The shoes of a centrifugal clutch fly out against a lining in this bell, which passes 16 N m at up to 7,200 rpm to a gearbox shaft below it; the shoes slip and heat it at each start. Heights count from the gearbox's boss: the 15 mm shaft ends at 13 mm and has a 4.1 mm cross hole at 7 mm for a coiled pin, the shoes run at 18 to 34 mm, and the crankshaft's end comes down to 17 mm. The lining is 1.5 mm thick and 20 mm high, with 78 mm inside it for the shoes, and the bell turns in a housing bored 90 mm, open up to 37 mm and vented at the sides. Yearly need: 30.

The bell has to run true, stand heat and clear a 90 mm bore. I turn it from 42CrMo4 bar, with the 15 mm bore and the drum's inside cut in one chucking so that they are concentric.

The lining sets the drum's bore at 81 mm. A wall of 2.5 mm makes it 86 mm outside, which leaves 2 mm to the housing all round. At 7,200 rpm the rim moves at 32 m/s, so its own spin stresses it to only 7,850 × 32² = 8 MPa.

The bell starts 1 mm above the boss. Its hub is 26 mm across, and a 3 mm floor joins it to the drum. The floor's top lies at 15 mm, 2 mm under the crankshaft's end. Six 14 mm holes in the floor let air through to the shoes and take out weight. A 4.1 mm cross hole through the hub meets the shaft's hole.

The model, in CadQuery:

```python
"""Clutch bell. z = 0 is the hub's foot, 1 mm above the gearbox's boss; BELL_Z and BELL_PIN_Z are heights in the whole helicopter, and only their difference counts here."""

import cadquery as cq

SPRING_PIN = {4: 4.1, 6: 6.1}  # drilled for ISO 8748 coiled pins, which draw the holes into line
BELL_Z = 569
BELL_PIN_Z = 575

BELL_BORE = 81
BELL_FLOOR = 14
BELL_H = 35
BELL = [
    (13, 0),
    (13, 11),
    (43, 11),
    (43, BELL_H),
    (BELL_BORE / 2, BELL_H),
    (BELL_BORE / 2, BELL_FLOOR),
    (7.5, BELL_FLOOR),
    (7.5, 0),
]
INNER_CORNERS = [(13, 11), (BELL_BORE / 2, BELL_FLOOR)]  # (radius, height), left sharp

bell = (
    cq.Workplane("XZ")
    .polyline(BELL)
    .close()
    .revolve(360, (0, 0), (0, 1))
    .edges("%CIRCLE")
    .filter(lambda e: (round(e.radius(), 3), round(e.Center().z, 3)) not in INNER_CORNERS)
    .chamfer(0.4)
)

holes = cq.Workplane("XY").polarArray(26, 0, 360, 6).circle(7).extrude(14)
pin_hole = (
    cq.Workplane("YZ", origin=(-15, 0, BELL_PIN_Z - BELL_Z))
    .circle(SPRING_PIN[4] / 2)
    .extrude(30)
)

result = bell.cut(holes).cut(pin_hole)
```
